Two small load wheels sit one behind the other in a rocker inside a pallet truck's support leg, and the rocker tilts 3° each way on this pin as the wheels cross floor joints. The leg is 118 mm wide with a 90 mm window in its middle, which leaves a 14 mm cheek on each side, bored 20 mm. The rocker's two side plates have lined bushes, 20 mm in bore and 8 mm long, centred 40 mm either side of the leg's middle. Together they carry 9 kN, with shocks on top. A vertical 6 mm hole crosses one cheek 52 mm from the middle, for a spring pin that keeps the piece from turning or wandering. Nothing may stand out of the leg, since a fork passes close by. The floor is dry and indoors. Yearly need: 400.

Each bush puts 4.5 kN on the pin, 12 mm from the middle of the nearest cheek. That bends it with 54 N m, or 69 MPa at 20 mm diameter. Turned 42CrMo4 leaves room for shocks: three times the load is still only about 210 MPa.

The diameter is 19.96 mm, so the pin slides through both cheeks and the bushes by hand. It is 118 mm long and ends flush with the leg, using the full length of both cheeks without touching the fork.

A 6 mm cross hole, 52 mm from the middle, takes the spring pin. With the pin held there, the movement happens in the lined bushes and not in the leg's plain bores. Both ends have a 1 mm chamfer to lead the pin in. Zinc plating keeps off rust.

The model, in CadQuery:

```python
"""Rocker pin."""

import cadquery as cq

LEG_W = 118
LOAD_WINDOW = (90, 204)
PIN_D = 20


def make_rocker_pin():
    pin = cq.Workplane("XY").circle(9.98).extrude(LEG_W / 2, both=True).faces("|Z").edges().chamfer(1)
    cross_hole = (
        cq.Workplane("XZ", origin=(0, 0, (LEG_W + LOAD_WINDOW[0]) / 4))
        .circle(3)
        .extrude(PIN_D / 2, both=True)
    )
    return pin.cut(cross_hole)


result = make_rocker_pin()
```
